This strap closes the front of a thigh cuff on a powered leg brace, together with a hook tab that comes from the other side. Angles run from the leg's outer side round the front.

- The cuff's outer radius is 76 mm, and it is open from 28° to 152°.
- Fixing: two 4 mm rivets at 17°, 13 mm apart across the strap.
- The hook tab is 38 mm wide. It comes from the inner side, lies on top of the strap and leaves it at 72°.
- A cushion, 54 mm wide, is sewn to the strap's inner face.
- Load: 170 N from the thigh at each step, which is 96 N of pull in the strap.

An attendant opens and closes it by hand several times a day. Three are needed a year.

The tab needs a loop face to grip, so this is loop webbing, 2 mm thick, cut to length. At 48 mm it is 10 mm wider than the tab, which lets the attendant close the tab a little askew and still find loop under all of it.

From the rivets it runs round the front and ends at 150°, 2° short of the cuff's far edge, so that it never climbs onto the shell there. That makes a flat length of 189 mm.

The tab then overlaps it from 150° to 72°, about 106 mm. The shear on the closure is 96 N over 106 × 38 mm, or 24 kPa. Two 4.2 mm holes, 10 mm from the end, take the rivets at 48 N each.

The part in build123d (millimetres):

```python
"""Upper thigh strap, bent as worn. The origin lies on its outer face at the riveted end, which is at 9.6 degrees on the cuff.

The cuff's axis runs along z through x = 0, y = 78, and z = 0 is the middle of the strap's width.
"""

import math
from build123d import *

CLEAR = {2: 2.4, 2.5: 2.9, 3: 3.4, 4: 4.5, 5: 5.5}
UPRIGHT_W = 44
UPRIGHT_Z = (10, 31)
SHELL_SCREWS = [(0, 163), (0, 187)]
CUFF_PAD_Y, CUFF_PAD_Z = (152, 198), (0, UPRIGHT_Z[0])
BAND_SCREWS = [(-31, -81), (-31, -95)]
BAND_Y = -88
BAND_W = 28
SHANK_SLIDE_Z = (-10, 2)
SHANK_MID = sum(SHANK_SLIDE_Z) / 2
CHEEK_W = 38
CHEEK_T = 15
CHEEK_TOP = -150
CALF_SCREWS = [(-9, -160), (9, -160)]
TAN_STRAP_W, TAN_STRAP_Y = 45, (-48, -102)
LEFT_CUFF_SCREWS = [(12, y) for y in TAN_STRAP_Y]
SHELL_WALL = 4
PAD_T = 6
STRAP_PAD_T = 4
WEBBING_T = 2
RIVET_D = 4
RIVET_IN, RIVET_END, RIVET_PITCH = 11, 10, 13  # degrees inside the shell's edge; from the strap's end; across it
TAB_EYES = [(0.65, 12), (0.25, 4)]  # of a pull tab: distance from its tip, in widths, and diameter
THIGH_SADDLE = (UPRIGHT_W, CUFF_PAD_Y, CUFF_PAD_Z[0], SHELL_SCREWS, -7.5)
THIGH_CUFF = dict(centre=(0, -81), lands=[(58, 104, 152), (72, 196, 252)], opening=(28, 152), straps=[(0, 130, 28, 65, 56), (1, 224, 38, 72, 72)],
                  saddle=THIGH_SADDLE, ribs=[(64, 152, 162), (76, 188, 198)])
CALF_CUFF = dict(centre=(0, -78), lands=[(50, -212, -168), (50, -152, -108)], opening=(32, 265), straps=[(0, -191, 28, 72, 34), (1, -129, 28, 72, 34)],
                 saddle=(CHEEK_W, (-171, CHEEK_TOP), SHANK_MID - CHEEK_T, CALF_SCREWS, -27), ribs=[(54, -171, CHEEK_TOP)])  # open to the inner back, where the leg comes in
LEFT_CUFF = dict(centre=(0, -116), lands=[(70, 92, 150), (84, 194, 262)], opening=(58, 132), straps=[(1, 226, 38, 68, 30)],
                 saddle=THIGH_SADDLE, ribs=[])
SIDE_PAD_ANGLE = 40
STRAP_LOOP, STRAP_LOOP_ANGLE = (40, 8, 3), 112  # inside length and width, wire
LOOP_EYE, LOOP_REACH, LOOP_SEAM = 4, 13, 6  # webbing is folded round each bar and sewn down: the eye's width and length, the seam's angle
SHIN_BAND_R = 64
SHIN_BAND_T = 8
SHIN_BAND_FLAT = 45
SHIN_BAND_X = -40
LEFT_SHIN_R, LEFT_SHIN_T, LEFT_BAND_T, LEFT_SHIN_FLAT, LEFT_SHIN_Y, LEFT_BAND_Y = 81, 3, 2, 24, -66, -68
CUFF_RIVETS = [(134, -21), (134, -75)]  # angle and height
LEFT_BAND_R = LEFT_SHIN_R + LEFT_SHIN_T + LEFT_BAND_T
BELT_R, BELT_BACK, BELT_GAP, BELT_T, BELT_H = 127, 140, 10, 3, 110
BELT_STRAP_W, PULL_STRAP_ANGLE, PULL_TAIL_ANGLE, BUCKLE_STRAP_ANGLE, RAMP_ANGLE, LAP_GAP = 50, 160, 35, 35, 30, 0.1
BUCKLE_MOUTH = -10
SLIDER_X = 48
SOCKET_BAR = (-48, 5, 6)
LOCK_BAR = (13, 6.2, 8.4)
SLIDER_BAR = (4, 3)
PACK_SCREWS = [(x, y) for x in (-55, 55) for y in (-22, 22)]
CUT = Mode.SUBTRACT
ON_Y = Rot(-90, 0, 0)
BASE = (Align.CENTER, Align.CENTER, Align.MIN)


def rounded(*corners):
    """A face from corners (x, y, radius), counter-clockwise."""
    spots, arcs = [Vector(c[0], c[1]) for c in corners], []
    for k, (spot, (_, _, r)) in enumerate(zip(spots, corners)):
        back, on = (spots[k - 1] - spot).normalized(), (spots[(k + 1) % len(spots)] - spot).normalized()
        half = math.radians(back.get_angle(on)) / 2
        arcs.append((spot + back * (r / math.tan(half)), spot + (back + on).normalized() * (r / math.sin(half) - r), spot + on * (r / math.tan(half))))
    return joined(arcs)


def joined(arcs):
    edges = []
    for (start, middle, end), following in zip(arcs, arcs[1:] + arcs[:1]):
        if (end - start).length > 1e-6:
            edges.append(Edge.make_three_point_arc(start, middle, end))
        if (following[0] - end).length > 1e-6:
            edges.append(Edge.make_line(end, following[0]))
    return Face(Wire(edges))


def oblong(x, y, radius=0):
    return rounded((x[0], y[0], radius), (x[1], y[0], radius), (x[1], y[1], radius), (x[0], y[1], radius))


def across(width):
    return -width / 2, width / 2


def slab(face, z, mode=Mode.ADD):
    """Extrudes a face between two levels."""
    extrude(face.moved(Pos(0, 0, z[0])), amount=z[1] - z[0], dir=(0, 0, 1), mode=mode)


def rounds(points, d, z, mode=CUT, on=Location()):
    """Holes, or with Mode.ADD bosses, between two levels."""
    with Locations(*[on * Pos(x, y, min(z)) for x, y in points]):
        Cylinder(d / 2, abs(z[1] - z[0]), align=BASE, mode=mode)


def round_bend(step, t, part=1):
    """The move along a bend; a negative angle turns outward."""
    angle, radius = step
    centre = radius + t if angle > 0 else -radius
    return Pos(0, centre) * Rot(0, 0, angle * part) * Pos(0, -centre)


def strip_steps(path, t):
    """Each step of a strip with the place where it starts and its flat length. A step is a straight length, or (angle, inner radius)."""
    place, steps = Location(), []
    for step in path:
        bent = isinstance(step, tuple)
        steps.append((step, place, math.radians(abs(step[0])) * (step[1] + t / 2) if bent else step))
        place = place * (round_bend(step, t) if bent else Pos(step, 0))
    return steps


def strip_place(path, t, s):
    """The place on the strip's outer face, s along its blank: x runs on, y points inward."""
    steps = strip_steps(path, t)
    for k, (step, place, length) in enumerate(steps):
        if s <= length or k == len(steps) - 1:
            return place * (round_bend(step, t, s / length) if isinstance(step, tuple) else Pos(s, 0))
        s -= length


def strip_length(path, t):
    return sum(length for _, _, length in strip_steps(path, t))


def strip_plan(path, t):
    """The strip seen on edge."""
    edges, start = [], 0
    spot = lambda s, depth: (strip_place(path, t, s) * Pos(0, depth)).position
    for step, _, length in strip_steps(path, t):
        for depth in (0, t):
            a, b, c = (spot(start + length * f, depth) for f in (0, 0.5, 1))
            edges.append(Edge.make_three_point_arc(a, b, c) if isinstance(step, tuple) else Edge.make_line(a, c))
        start += length
    return Face(Wire.combine(edges + [Edge.make_line(spot(s, 0), spot(s, t)) for s in (0, start)])[0])


def strip(path, t, width, corner=3, holes=(), tip=0):
    """A band of sheet: holes are (along the blank, across, diameter); tip is the length of a pointed end."""
    return dict(path=path, t=t, width=width, corner=corner, holes=list(holes), tip=tip)


def tip_corners(band):
    length, half = strip_length(band["path"], band["t"]), band["width"] / 2
    return [(length - band["tip"], -half, 15), (length + 3, 0, 4), (length - band["tip"], half, 15)]


def rivet_angles(cuff):
    return cuff["opening"][0] - RIVET_IN, cuff["opening"][1] + RIVET_IN


def hook_tab(path, width, rivets=()):
    return strip(path, WEBBING_T, width, holes=[*rivets, *[(strip_length(path, WEBBING_T) - back * width, 0, d) for back, d in TAB_EYES]], tip=round(0.6 * width))


def cuff_bands(cuff, k):
    """Strap k of a cuff: the loop webbing, the hook tab that closes over it, and the pad under both."""
    land, _, width, leaves, tail = cuff["straps"][k]
    r, (first, last), (outer, inner) = cuff["lands"][land][0] + SHELL_WALL, cuff["opening"], rivet_angles(cuff)
    overhang = lambda radius: math.degrees(RIVET_END / (radius + WEBBING_T / 2))
    rivets = [(RIVET_END, z, RIVET_D + 0.2) for z in across(RIVET_PITCH)]
    tab = [(inner + overhang(r + WEBBING_T) - leaves, r + WEBBING_T), tail]
    return dict(strap=strip([(last - 2 - outer + overhang(r), r)], WEBBING_T, width + 10, holes=rivets),
                tab=hook_tab(tab, width, rivets),
                pad=strip([(last - first - 6, r - STRAP_PAD_T)], STRAP_PAD_T, width + 16, corner=8))


def cuff_lining(cuff, k, angle=None):
    r, low, high = cuff["lands"][k]
    return strip([(angle or 360 - cuff["opening"][1] + cuff["opening"][0] - 16, r - PAD_T)], PAD_T, high - low - 8, corner=12)


def left_shin_holes(radius, t, middle):
    """For the two screws and the two rivets, in a band of that inner radius."""
    return ([(LEFT_SHIN_FLAT - x, middle - y, CLEAR[4]) for x, y in LEFT_CUFF_SCREWS]
            + [(LEFT_SHIN_FLAT + math.radians(angle) * (radius + t / 2), middle - y, RIVET_D + 0.2) for angle, y in CUFF_RIVETS])


TAN_TURN = LEFT_BAND_R - LEFT_SHIN_FLAT  # radius on which the shin strap's end comes round under its tab
BELT_PATH = [(BELT_BACK - BELT_GAP) / 2, (180, BELT_R), BELT_BACK, (180, BELT_R), (BELT_BACK - BELT_GAP) / 2]
BELT_MIDDLE = strip_length(BELT_PATH, BELT_T) / 2
BELT_FRONT = (-BELT_GAP - BELT_PATH[0], BELT_PATH[0])  # its straight part


def ramp(rise, way, first=WEBBING_T, second=WEBBING_T):
    """Two bends that carry webbing inward (1) or outward (-1) by that much."""
    angle = math.radians(RAMP_ANGLE)
    return [(way * RAMP_ANGLE, first), (rise - (first + second + WEBBING_T) * (1 - math.cos(angle))) / math.sin(angle), (-way * RAMP_ANGLE, second)]


def run_of(path):
    return strip_place(path, WEBBING_T, strip_length(path, WEBBING_T)).position.X


def eye_path(r, d, reach, back, on):
    """Webbing that lies on radius r: from its end, which is sewn down over the angle back, round a bar of diameter d, and on."""
    up = ramp(d - LAP_GAP, -1)
    return [(back, r + WEBBING_T + LAP_GAP), reach - run_of(up) - WEBBING_T, *up, WEBBING_T, (180, d / 2), reach, (-on, r)]


LOOP_R = LEFT_CUFF["lands"][1][0] + SHELL_WALL + WEBBING_T  # the left thigh's loop and its two straps lie on this radius
LOOP_BAR_R = math.hypot(LOOP_R + WEBBING_T + LOOP_EYE / 2, LOOP_REACH)
LOOP_HALF = math.degrees(math.asin((STRAP_LOOP[1] + LOOP_EYE) / 2 / LOOP_BAR_R))
LOOP_SPREAD = LOOP_HALF + math.degrees(math.asin(LOOP_REACH / LOOP_BAR_R))


def loop_bands():
    """The short strap that holds the loop to the shell, and the hook tab that hangs on the loop."""
    _, _, width, leaves, tail = LEFT_CUFF["straps"][0]
    end = rivet_angles(LEFT_CUFF)[1] + math.degrees(RIVET_END / (LOOP_R + WEBBING_T / 2))
    chafe, tab = [eye_path(LOOP_R, LOOP_EYE, LOOP_REACH, LOOP_SEAM, angle - LOOP_SPREAD) for angle in (end - STRAP_LOOP_ANGLE, STRAP_LOOP_ANGLE - leaves)]
    return {"Left loop strap": strip(chafe, WEBBING_T, width, holes=[(strip_length(chafe, WEBBING_T) - RIVET_END, z, RIVET_D + 0.2) for z in across(RIVET_PITCH)]),
            "Left thigh tab": hook_tab([*tab, tail], width)}


def pull_strap_path():
    """From its tail through the slider, under the plug's end bar, round the lock bar, and back through the slider round the wearer's left side."""
    t, (x, _, d), (width, rise) = WEBBING_T, LOCK_BAR, SLIDER_BAR
    wide = 2 * t + LAP_GAP
    over, under = [*ramp(rise, 1, t, wide), width, *ramp(rise, -1, wide, t)], [*ramp(rise, -1, wide, t), width, *ramp(rise, 1, t, wide)]
    before, after = SLIDER_X - run_of(under) / 2 - BUCKLE_MOUTH - x, BELT_FRONT[1] - SLIDER_X - run_of(under) / 2
    return [(-PULL_TAIL_ANGLE, BELT_R + BELT_T + t + LAP_GAP), after, *over, before - d / 2 - 2 * t, (90, t), d - 3 * t - LAP_GAP, (-90, t), d / 2 - t, (-180, d / 2),
            before, *under, after, (PULL_STRAP_ANGLE, BELT_R + BELT_T)]


LOWER_BANDS, UPPER_BANDS, CALF_BANDS, LEFT_BANDS = cuff_bands(THIGH_CUFF, 0), cuff_bands(THIGH_CUFF, 1), cuff_bands(CALF_CUFF, 0), cuff_bands(LEFT_CUFF, 0)
BANDS = {
    "Lower thigh strap": LOWER_BANDS["strap"], "Lower thigh tab": LOWER_BANDS["tab"], "Lower thigh strap pad": LOWER_BANDS["pad"],
    "Upper thigh strap": UPPER_BANDS["strap"], "Upper thigh tab": UPPER_BANDS["tab"], "Upper thigh strap pad": UPPER_BANDS["pad"],
    "Shin strap": CALF_BANDS["strap"], "Shin tab": CALF_BANDS["tab"], "Shin strap pad": CALF_BANDS["pad"],
    "Left thigh strap": LEFT_BANDS["strap"], "Left thigh strap pad": LEFT_BANDS["pad"], **loop_bands(),
    "Lower thigh lining": cuff_lining(THIGH_CUFF, 0), "Upper thigh lining": cuff_lining(THIGH_CUFF, 1), "Calf lining": cuff_lining(CALF_CUFF, 0),
    "Left lower lining": cuff_lining(LEFT_CUFF, 0, SIDE_PAD_ANGLE), "Left upper lining": cuff_lining(LEFT_CUFF, 1),
    "Shin band": strip([SHIN_BAND_FLAT, (165, SHIN_BAND_R)], SHIN_BAND_T, BAND_W, 8, [(x - SHIN_BAND_X, y - BAND_Y, CLEAR[5]) for x, y in BAND_SCREWS]),
    "Shin pad": strip([(168, SHIN_BAND_R - 10)], 10, 44, 12),
    "Left shin band": strip([LEFT_SHIN_FLAT, (150, LEFT_SHIN_R + LEFT_SHIN_T)], LEFT_BAND_T, 110, 14, left_shin_holes(LEFT_SHIN_R + LEFT_SHIN_T, LEFT_BAND_T, LEFT_BAND_Y)),
    "Left shin shell": strip([LEFT_SHIN_FLAT, (165, LEFT_SHIN_R)], LEFT_SHIN_T, 146, 18, left_shin_holes(LEFT_SHIN_R, LEFT_SHIN_T, LEFT_SHIN_Y)),
    "Left shin pad": strip([(110, LEFT_SHIN_R - PAD_T)], PAD_T, 160, 18),
    "Left shin strap": strip([LEFT_SHIN_FLAT, (270, LEFT_BAND_R), LEFT_SHIN_FLAT, (70, TAN_TURN)], WEBBING_T, TAN_STRAP_W,
                             holes=[(LEFT_SHIN_FLAT - LEFT_CUFF_SCREWS[0][0], 0, CLEAR[4])]),
    "Left shin tab": strip([LEFT_SHIN_FLAT, (90, TAN_TURN + WEBBING_T), LEFT_SHIN_FLAT], WEBBING_T, TAN_STRAP_W, 8,
                           [(LEFT_CUFF_SCREWS[0][0], 0, CLEAR[4])]),  # its hooks close on 100 mm of the strap's end
    "Waist belt": strip(BELT_PATH, BELT_T, BELT_H, 12, [(BELT_MIDDLE + x, y, CLEAR[4]) for x, y in PACK_SCREWS]),
    "Buckle strap": strip(eye_path(BELT_R + BELT_T, SOCKET_BAR[2], BUCKLE_MOUTH + SOCKET_BAR[0] - BELT_FRONT[0], BUCKLE_STRAP_ANGLE, BUCKLE_STRAP_ANGLE), WEBBING_T, BELT_STRAP_W),
    "Pull strap": strip(pull_strap_path(), WEBBING_T, BELT_STRAP_W),
}
band = BANDS["Upper thigh strap"]

path, t, half = band["path"], band["t"], band["width"] / 2
length = strip_length(path, t)
with BuildPart() as piece:
    slab(strip_plan(path, t), (-half, half))
    ends = [strip_place(path, t, s) * Pos(0, t / 2) for s in ((0,) if band["tip"] else (0, length))]
    fillet([e for e in piece.edges() if any((e.center() - (end * Pos(0, 0, z)).position).length < 0.01 for end in ends for z in (-half, half))], band["corner"])
    if band["tip"]:
        tail = length - path[-1]
        waste = oblong((tail + 0.5, length + 5), (-half - 1, half + 1)) - rounded((0, -half, 0), *tip_corners(band), (0, half, 0))
        on_tail = strip_place(path, t, tail) * Pos(-tail, 0) * Rot(90, 0, 0)
        extrude([on_tail * face for face in waste.faces()], amount=t + 1, both=True, mode=CUT)
    for s, z, d in band["holes"]:
        rounds([(0, -z)], d, (-1, t + 1), on=strip_place(path, t, s) * ON_Y)

result = piece.part
```
